This is the front part of a robot's slide-out lithium battery; a cap closes its rear. Millimetres from the hip's centre: x across, y rearward, z up.
- Bay: x ±36 at its rear edge, narrowing evenly to ±35.7 at y 33; z -21.2 to 28.8, from y 30.8 to its rear edge at y 60.
- Cells, 18.4 across and 65 long, lie along x. Two rest here, at y 42.2, z ±9.3; the two at y 60.8 belong to the cap.
- Cap: welded on by ultrasound, with an edge 1.5 thick; meets at y 61.7; outline x ±36, z -26 to 30.5, corners 5.
- Circuit board, 1.2 thick: underside z 19.6, front edge y 33.2. Its socket spans x ±5.2.
- The robot's plug, 8 x 3.2, enters from the front at x 0, z 23.6.
- A latch 6.8 wide moves between z 23.8 and 30.3, from y 53.2 rearward. From y 61.8 its body is 13.4 wide and moves between z 20.1 and 28.8.
- It must not feed a fire, and must survive falls of the 1.75 kg robot.
- 30,000 a year.

Lithium cells call for a flame-retardant plastic, and falls for a tough one: PC-ABS V0, injection moulded with 1.5 mm walls. The sides taper 0.6 degrees toward the front, so the pack enters the bay loosely and ends with 0.3 mm all round.

A flange behind the bay carries the cap's outline. A tongue 1.2 mm high along its lower edge centres the cap across and stops it from rising, but alone would let it sink. So a like tongue runs along the upper edge, at z 27.8 to 28.9, from x 12 to 30 on each side of the latch, 0.1 mm inside the cap's wall.

An ultrasonic weld needs a ridge to start the melt; on a flat flange the cap may break off in a fall and let the cells out. So the flange has a pointed ridge 0.4 mm high and 0.5 mm wide, 0.75 mm inside its outline, which meets the middle of the cap's edge. It runs all round but for 8 mm to each side of the latch's middle: that is 1.3 mm clear of the latch's body, which the melt could jam.

Two ribs at x ±27 are hollowed to 18.5 mm, which leaves room for glue, and stop 5 mm before the cells' centres. The board lies on the ribs' tops. Two more ribs beside the socket hold the board down with 0.05 mm of play at the front, which their draft opens to 0.3 mm at the board's rear edge, y 58, and short ones below them stop its front edge.

The plug's hole is 9 x 4.2 mm, and a funnel about 1 mm wider all round guides the plug in. A 7.4 mm slot lets the latch move.

CAD program (CadQuery, mm):

```python
"""Battery case."""

import math
import cadquery as cq

PIN_DRAFT = 0.6  # degrees, on bosses, ribs and cored holes
SHUT_DRAFT = 3  # degrees, on the edges of openings, where the mould's halves shut on each other
INSIDE_R, ROOT_R = 0.8, 0.5  # where a moulding's walls meet, and at the root of a rib or flange
BOARD_T = 1.2
PLUG_Z = 23.6
CASE = (35.7, -20.9, 28.5)  # half width, bottom, top
CASE_Y, CASE_WALL = (31, 60.2, 61.7), 1.5  # front, flange, weld
CAP = (36, -26, 30.5)
CELL, CELL_Y, CELL_Z = (18.4, 65), 42.2, 9.3  # 18650
CRADLE_X, CRADLE_T, CRADLE_GAP = 27, 1.2, 5  # the ribs end so far before the cells' centres
PACK_BOARD_Z = 19.6
PACK_BOARD_Y = 33.2
PACK_RIBS = (5.3, 7)  # from the middle: they hold the board, and the ribs' ends guide the latch
LATCH_Y = 53.2
LATCH_Z = 22.4


def tan(angle):
    return math.tan(math.radians(angle))


def slab(x0, x1, z0, z1, y0, y1, slope=0, corner=0):
    """A rectangle at y0, carried to y1, its sides leaning in by the slope."""
    profile = cq.Workplane("ZX", origin=((x0 + x1) / 2, y0, (z0 + z1) / 2)).rect(
        z1 - z0 - 2 * corner, x1 - x0 - 2 * corner
    )
    if corner:
        profile = profile.offset2D(corner)
    return profile.extrude(y1 - y0, taper=slope)


def case_slab(size, wall, corner, y0, y1, slope=0):
    half, bottom, top = size
    return slab(-half + wall, half - wall, bottom + wall, top - wall, y0, y1, slope, corner - wall)


def case_form(wall=0):
    front, flange, weld = CASE_Y
    return (
        case_slab(CASE, wall, 3, weld if wall else flange, front + wall, PIN_DRAFT)
        .faces("<Y")
        .edges()
        .fillet(CASE_WALL + INSIDE_R - wall)
    )


def cell_cradles(floor, tip, bottom, top):
    """Two ribs with rounded roots on a floor, hollowed for the pair of cells, with room for the glue."""
    half, foot, sunk = CRADLE_T / 2, CRADLE_T / 2 + INSIDE_R, floor - 0.5
    flank = [(foot, sunk), (foot, floor), (half, floor), (half - (tip - floor) * tan(PIN_DRAFT), tip)]
    rib = (
        cq.Workplane("XY", origin=(0, 0, bottom))
        .polyline(flank + [(-x, y) for x, y in reversed(flank)])
        .close()
        .extrude(top - bottom)
        .edges("|Z")
        .edges(cq.selectors.BoxSelector((-half - 0.1, floor - 0.1, bottom), (half + 0.1, floor + 0.1, top)))
        .fillet(ROOT_R)
    )
    cells = (
        cq.Workplane("YZ")
        .pushPoints([(CELL_Y, CELL_Z), (CELL_Y, -CELL_Z)])
        .circle((CELL[0] + 0.1) / 2)
        .extrude(CELL[1], both=True)
    )
    return (
        rib.translate((CRADLE_X, 0, 0))
        .union(rib.translate((-CRADLE_X, 0, 0)))
        .intersect(slab(-CELL[1], CELL[1], bottom, top, sunk, tip, PIN_DRAFT))
        .cut(cells)
    )


def latch_slot():
    y0, y1 = LATCH_Y - 0.3, CASE_Y[2] + 1
    grow = (y1 - y0) * tan(SHUT_DRAFT)
    return slab(-3.7 - grow, 3.7 + grow, LATCH_Z - grow, 40 + grow, y1, y0, SHUT_DRAFT)


def weld_tongues():
    """Tongues along the lower and upper edges place the cap for welding."""
    y0, y1 = CASE_Y[2], CASE_Y[2] + 1.2
    upper = slab(12, 30, CAP[2] - CASE_WALL - 1.2, CAP[2] - CASE_WALL - 0.1, y0, y1)
    return (
        case_slab(CAP, CASE_WALL + 0.1, 5, y0, y1)
        .cut(case_slab(CAP, CASE_WALL + 1.2, 5, y0, y1))
        .cut(slab(-50, 50, CASE[1] + 1, 50, y0, y1))
        .union(upper)
        .union(upper.mirror("YZ"))
    )


def weld_ridge():
    """It starts the weld, and ends clear of the latch."""
    y0, y1 = CASE_Y[2], CASE_Y[2] + 0.4
    lean = (y1 - y0) * tan(30)  # both flanks lean in, almost to a point
    gap = (
        cq.Workplane("XY")
        .polyline([(-8, y0), (8, y0), (8 + lean, y1), (-8 - lean, y1)])
        .close()
        .extrude(50)
    )
    return (
        case_slab(CAP, 0.5, 5, y0, y1, 30)
        .cut(case_slab(CAP, 1 - lean, 5, y1, y0, 30))
        .cut(gap)
    )


def board_ribs():
    front, _, weld = CASE_Y
    x0, x1 = PACK_RIBS
    rib = slab(x0, x1, PACK_BOARD_Z + BOARD_T + 0.05, CASE[2] - 0.9, front + 1, weld, PIN_DRAFT)
    stop = slab(x0, x1, PACK_BOARD_Z - 1, PLUG_Z, front + 1, PACK_BOARD_Y - 0.05, PIN_DRAFT)  # the board's front stop
    rib = rib.union(stop)
    return rib.union(rib.mirror("YZ"))


def is_board_rib_root(edge):
    """Where the board's ribs meet the front and upper walls."""
    c = edge.Center()
    return (
        PACK_RIBS[0] - 0.2 < abs(c.x) < PACK_RIBS[1] + 0.2
        and c.y < CASE_Y[1]
        and (c.y < CASE_Y[0] + CASE_WALL + 0.1 or c.z > 26)
    )


def make_battery_case():
    front, flange, weld = CASE_Y
    half, bottom, top = CASE
    case = (
        case_form()
        .union(case_slab(CAP, -1, 5, flange, weld))
        .edges(cq.selectors.BoxSelector((-half - 0.3, flange - 0.1, bottom - 0.3), (half + 0.3, flange + 0.1, top + 0.3)))
        .fillet(ROOT_R)
        .intersect(case_slab(CAP, 0, 5, front, weld))
        .cut(case_form(CASE_WALL))
        .union(weld_tongues())
        .union(weld_ridge())
        .union(cell_cradles(front + CASE_WALL, CELL_Y - CRADLE_GAP, bottom + 1, PACK_BOARD_Z))  # the board lies on them
        .union(board_ribs())
    )
    case = case.edges().filter(is_board_rib_root).fillet(ROOT_R)

    hole = slab(-4.5, 4.5, PLUG_Z - 2.1, PLUG_Z + 2.1, front - 1, front + 2, corner=1)
    grow = (CASE_WALL / 2 + 0.1) * tan(55)
    funnel = slab(  # a funnel finds the plug
        -4.5 - grow, 4.5 + grow, PLUG_Z - 2.1 - grow, PLUG_Z + 2.1 + grow,
        front - 0.1, front + CASE_WALL / 2, 55, 1 + grow,
    )
    return case.cut(hole).cut(funnel).cut(latch_slot())


result = make_battery_case()
```
